This shaft turns two cranks that move a toy's arms, at 16 rpm.

Datum: the middle between its two bearings.
- Bearings: 2.1 mm holes in thin steel, with outer faces at ±20.4 mm.
- A gear with a 1.94 mm bore is pressed on from +25 to +28.5 mm. It must be able to slip round the shaft as an overload clutch.
- The cranks' seats are 9.2 mm deep, with floors at -35.5 and +39.5 mm. Their bores will be shaped to suit the shaft.
- The cranks stand half a turn apart. A pupil pushes on the left one by hand and must not be able to mistime it. They keep their timing when the gear slips.
- Torque up to 0.15 N·m. A held arm can then press 15 N on a crank pin, at -38 or +42 mm.
- 50,000 a year.

The bearings ask for 2 mm wire. I take C10C, headed to a 75 mm length that reaches both crank floors, with 0.3 mm chamfers to lead into the bores and nickel plating for the dry bearings.

Timing comes from a flat at each end, 0.4 mm deep and 9.5 mm long, on opposite sides. A crank with a matching flat goes on only one way, and cannot turn when the gear slips. One flat is formed in the die; the other is trimmed, because it faces the other way. The right flat ends at +30 mm, so the gear's seat stays fully round and can slip.

Bending is the weak point. With 15 N at +42 mm, the shaft sees 15 × 21.8 / 0.785 = 416 MPa at the bearing from that force alone, about where drawn low-carbon wire takes a set. A held arm therefore has to be tested.

The model, in build123d:

```python
"""Crankshaft. The left crank points along +X, the right one along -X.

Z runs to the right from the shaft's left end: z = 0 is -35.5 mm from the brief's datum."""

from build123d import *

LOW = (Align.CENTER, Align.CENTER, Align.MIN)
rod_d = 2
lead_in = 0.3
crankshaft_l = 75
flat_depth, flat_l = 0.4, 9.5  # one inside each crank, on opposite sides: they time the cranks and carry their torque


def rod(length):
    with BuildPart() as wire:
        Cylinder(rod_d / 2, length, align=LOW)
        chamfer(wire.edges().filter_by(GeomType.CIRCLE), lead_in)
    return wire.part


with BuildPart() as shaft:
    add(rod(crankshaft_l))
    for way, z in ((1, 0), (-1, crankshaft_l - flat_l)):
        with Locations((way * rod_d / 2, 0, z)):
            Box(2 * flat_depth, rod_d, flat_l, align=LOW, mode=Mode.SUBTRACT)

result = shaft.part
```
